An indoor transformer case needs a lid, 400 a year, that keeps drips out of the air outlets and carries nothing but itself; it comes off for crane lifts but stays on when a front or rear panel is removed. Taking the side walls' top edges and the case's middle as datum, the walls are 715 apart outside, with M6 nuts 25 down at mid-depth and 235 to front and rear. The panels' faces are 565 apart, but their tops stand 63.5 further in over a width of 665, with 232 cm² of slots each from 15 to 65 down; they end 6.6 down, rise 5.5 to unhook and leave forward and downward, and a small name tag is riveted to the front, its two rivets 12 from the middle and 29 down.

Drips should fall in front of the outlets, and the air should still get out. A flat lid with a rim 42 deep all round does this: the rim hangs 63.5 in front of the slots and covers their upper half. The passage behind it is 63.5 × 665 = 422 cm², against 232 cm² of slots, so the rim does not throttle the air. The panels can be drawn out below it.

The lid is 1.5 mm steel, laser cut, folded and powder coated, and weighs about 6 kg. Reliefs at the corners leave gaps of 0.5 between the rims, which need no welding.

It rests on the side walls. Inside it is 716.2 wide, 0.6 more than the case on each side, for scatter in the bends and for paint. The three screw holes in each side rim are 7.5 for M6, since their places also depend on bends. With the screws only in the sides, none has to come out to free a panel.

CAD program (CadQuery, mm):

```python
"""Cover. Lid with a rim all round; the front and rear rims close the corners. Origin: the middle of its top, 1.8 above the side walls' top edges."""

import cadquery as cq

WIDTH, HEIGHT = 715, 760
DEPTH = 565  # over the front and rear panels
SKIN_T = 1.5
CORNER_GAP = 0.5  # between flanges that meet at a corner
SIDE_SCREW_Y = 235
RIM_H = 42
COVER_PLAY = 0.6  # a side, for the bends' scatter and the paint
COVER_W, COVER_D = WIDTH + 2 * (SKIN_T + COVER_PLAY), DEPTH + 2 * SKIN_T
COVER_SCREW_Y, COVER_SCREW_Z = (-SIDE_SCREW_Y, 0, SIDE_SCREW_Y), HEIGHT - 27
TAG_Z = 729.5
RIVET_HOLE, RIVET_X = 2.6, 12
SIDES = (-1, 1)


def trough(length, width, flange, t):
    """A channel along x, its back up at 0; the flanges hang. The inner bend radius is t."""
    base = cq.Workplane("XY", origin=(0, 0, -flange))
    outside = base.box(length, width, flange, centered=(True, True, False)).edges("|X and >Z").fillet(2 * t)
    inside = base.box(length, width - 2 * t, flange - t, centered=(True, True, False)).edges("|X and >Z").fillet(t)
    return outside.cut(inside)


PANEL_HOLE = 7.5

flat_w, flat_d = COVER_W - 4 * SKIN_T - 2 * CORNER_GAP, COVER_D - 4 * SKIN_T - 2 * CORNER_GAP
wing_h = RIM_H - 2 * SKIN_T - CORNER_GAP

front_rear_wings = (
    cq.Workplane("XY", origin=(0, 0, -RIM_H))
    .pushPoints([(0, side * (COVER_D - SKIN_T) / 2) for side in SIDES])
    .box(COVER_W, SKIN_T, wing_h, centered=(True, True, False))
)
side_wings = (
    cq.Workplane("XY", origin=(0, 0, -RIM_H))
    .pushPoints([(side * (COVER_W - SKIN_T) / 2, 0) for side in SIDES])
    .box(SKIN_T, COVER_D - 2 * (SKIN_T + CORNER_GAP), wing_h, centered=(True, True, False))
)
screw_holes = (
    cq.Workplane("YZ")
    .pushPoints([(y, COVER_SCREW_Z - HEIGHT) for y in COVER_SCREW_Y])
    .circle(PANEL_HOLE / 2)
    .extrude(COVER_W / 2, both=True)
)
rivet_holes = (
    cq.Workplane("XZ", origin=(0, -COVER_D / 2, 0))
    .pushPoints([(side * RIVET_X, TAG_Z - HEIGHT) for side in SIDES])
    .circle(RIVET_HOLE / 2)
    .extrude(-SKIN_T)
)

cover = (
    trough(flat_w, COVER_D, RIM_H, SKIN_T)
    .union(trough(flat_d, COVER_W, RIM_H, SKIN_T).rotate((0, 0, 0), (0, 0, 1), 90))
    .union(front_rear_wings)
    .union(side_wings)
    .cut(screw_holes)
    .cut(rivet_holes)
)

result = cover
```
